Please house a drone's battery and carry the flight board above it. Datum: the aircraft's centre on the deck, +y toward the tail.

- Pack: 305 g, 52 × 35 mm, y = −53 to 39, underside at z = 2.9, front corners cut 9 mm. It slides in from the tail. A hard landing presses it down with 46 N.
- Its plug: body 15.8 × 8.2 mm, two M2.5 threads 21 mm apart, centred at z = 12 before the pack's nose; its 2.5 mm flange lies on the pack's side.
- A loose tray under the pack has tabs at y = ±23, 5 mm wide, 1.2 mm high, reaching x = ±28.1, which must be held down.
- Flight board: soft grommets, 4.6 mm bore, 4.2 mm high, at x = ±15.5, y = −34.5 and 18.5.
- Deck threads: M3 at (±32.5, ±14).

The cover leaves 65 mm of width at the top. Lithium cells: fire matters. 3,000 a year.

A tunnel open at the tail suits a pack that slides. PC-ABS V0 is tough and goes out by itself once a flame is taken away, and one moulding can carry every mount. It will not hold in a burning pack: the tail and the roof are open, and the plastic burns while the pack does.

The walls are 1.5 mm, with 0.3 mm of play at the pack's top and sides. The sides widen by 1° toward the deck for the core. At the nose the inside corners are cut by 10.8 mm, which clears the pack's own cut corners; the sides, where the play is smaller, steer it onto the plug. The end wall has the plug's opening and two screw holes.

Notches in the foot of the walls trap the tray's tabs. Four feet, 2 mm thick, take the deck screws. The pack's 46 N goes down through the tray into the deck, not through them.

On the roof, 4.6 mm pegs on low pedestals fit the grommets, with 1.75 mm pilots for tapping screws. Two windows, 34 × 18 mm, save about 2 g.

CAD program (CadQuery, mm):

```python
"""Battery bay."""

import math
import cadquery as cq

DRAFT = 1
M3_CLEAR = 3.2
ARM_TOP = 76
PLATE_T = 1.5
DECK = ARM_TOP + PLATE_T
PACK_W, PACK_L, PACK_H, PACK_TAIL = 52, 92, 35, 39  # 51 Wh in cells of 50 x 78 x 33, which is 400 Wh/l
PACK_TAPER = 9  # the nose holds only the sockets and the protection board
PACK_NOSE = PACK_TAIL - PACK_L
TRAY_H = 2.9
TRAY_TABS_Y, TRAY_TAB_W, TRAY_TAB_T = (-23, 23), 5, 1.2
BAY_WALL, BAY_PLAY, BAY_TAIL = 1.5, 0.3, 33
BAY_H = TRAY_H + PACK_H + BAY_PLAY + BAY_WALL
BAY_SCREWS = [(x, y) for x in (-32.5, 32.5) for y in (-14, 14)]
BAY_EAR_W = 8
BAY_EAR_T = 2
BAY_WINDOW, BAY_WINDOW_Y = (34, 18), (-19.5, 3.5)
PLUG_Z, PLUG_BODY, PLUG_FLANGE = 89.5, (15.8, 8.2), (27, 12, 2.5)  # XT60E-M panel plug
PLUG_SCREW_PITCH = 21
BAY_NOSE = PACK_NOSE - PLUG_FLANGE[2]
FLIGHT_T = 1.2
FLIGHT_Y = -8
FLIGHT_HOLES = [(x, y) for x in (-15.5, 15.5) for y in (-26.5, 26.5)]
GROMMET_D = 8
GROMMET_BORE = 4.6
GROMMET_LIP = 1.5
GROMMET_H = FLIGHT_T + 2 * GROMMET_LIP
PEDESTAL_H, FLIGHT_PILOT, FLIGHT_PILOT_DEPTH = 1.7, 1.75, 6.6


def slope(degrees):
    return math.tan(math.radians(degrees))


def both_sides(half):
    return [*half, *[(-x, y) for x, y in reversed(half)]]


def bay_room(grow=0):
    """The room for the pack, open at the tail; grown by the wall it is the bay's outside."""
    high = BAY_H - BAY_WALL + grow
    half, nose = PACK_W / 2 + BAY_PLAY + grow, BAY_NOSE - grow
    plug_z = PLUG_Z - DECK
    side = (
        cq.Workplane("YZ")
        .polyline(
            [
                (nose - plug_z * slope(DRAFT), 0),
                (BAY_TAIL, 0),
                (BAY_TAIL - high * slope(3 * DRAFT), high),
                (nose + (high - plug_z) * slope(DRAFT), high),
            ]
        )
        .close()
        .extrude(PACK_W, both=True)
    )
    return (
        cq.Workplane("XZ")
        .polyline(both_sides([(half + high * slope(DRAFT), 0), (half, high)]))
        .close()
        .extrude(PACK_L, both=True)
        .intersect(side)
        .edges(cq.selectors.BoxSelector((-PACK_W, -PACK_L, 1), (PACK_W, 0, high - 1)))
        .chamfer(PACK_TAPER + 1.8 + grow * (2 - math.sqrt(2)))  # follows the pack's cut corners, clear of them
        .edges(cq.selectors.BoxSelector((-PACK_W, -PACK_L, 1), (PACK_W, 0, high + 1)))
        .fillet(1 + grow)
    )


# on the bay's end wall, z toward the pack
PLUG_PLACE = cq.Location((0, BAY_NOSE, PLUG_Z - DECK), (1, 0, 0), -90 - DRAFT)


def plug_holes():
    """The cut-out of the XT60E-M plug."""
    holes = (
        cq.Sketch()
        .rect(PLUG_BODY[0] + 0.4, PLUG_BODY[1] + 0.4)
        .vertices()
        .fillet(1)
        .reset()
        .push([(-PLUG_SCREW_PITCH / 2, 0), (PLUG_SCREW_PITCH / 2, 0)])
        .circle(1.35)
        .reset()
    )
    start = cq.Location((0, -2 * BAY_WALL, 0)) * PLUG_PLACE
    return [cq.Solid.extrudeLinear(face.moved(start), cq.Vector(0, 4 * BAY_WALL, 0)) for face in holes]


def tray_tabs(play=0):
    """The tray's tabs; with play, their notches in the foot of the bay's walls."""
    return (
        cq.Workplane()
        .pushPoints([(0, y) for y in TRAY_TABS_Y])
        .box(
            PACK_W + 2 * (BAY_WALL + 2 * BAY_PLAY + 5 * play),
            TRAY_TAB_W + 2 * play,
            TRAY_TAB_T + play,
            centered=(True, True, False),
        )
    )


posts = [(x, y + FLIGHT_Y, BAY_H) for x, y in FLIGHT_HOLES]
ears = (
    cq.Workplane()
    .pushPoints([(0, y) for _, y in BAY_SCREWS[:2]])
    .slot2D(2 * BAY_SCREWS[-1][0] + BAY_EAR_W, BAY_EAR_W)
    .extrude(BAY_EAR_T, taper=DRAFT)
)
bay = bay_room(BAY_WALL).union(ears).cut(bay_room()).cut(tray_tabs(BAY_PLAY))

pedestal = cq.Workplane(obj=cq.Solid.makeCone(GROMMET_D / 2 - 0.4, GROMMET_D / 2 - 0.5, PEDESTAL_H)).union(
    cq.Workplane(obj=cq.Solid.makeCone(GROMMET_BORE / 2, GROMMET_BORE / 2 - 0.06, PEDESTAL_H + GROMMET_H))
)
pilot = cq.Workplane(
    obj=cq.Solid.makeCone(
        FLIGHT_PILOT / 2 - 0.06,
        FLIGHT_PILOT / 2,
        FLIGHT_PILOT_DEPTH,
        cq.Vector(0, 0, PEDESTAL_H + GROMMET_H - FLIGHT_PILOT_DEPTH),
    )
)
for post in posts:
    bay = bay.union(pedestal.translate(post)).cut(pilot.translate(post))

screws = cq.Workplane().pushPoints(BAY_SCREWS).circle(M3_CLEAR / 2 + 0.1).extrude(BAY_EAR_T)
windows = (
    cq.Workplane(origin=(0, 0, BAY_H))
    .placeSketch(
        cq.Sketch().push([(0, y) for y in BAY_WINDOW_Y]).rect(*BAY_WINDOW).reset().vertices().fillet(4).reset()
    )
    .extrude(-BAY_WALL)
)
bay = bay.cut(screws).cut(windows)
for hole in plug_holes():
    bay = bay.cut(cq.Workplane(obj=hole))

result = bay
```
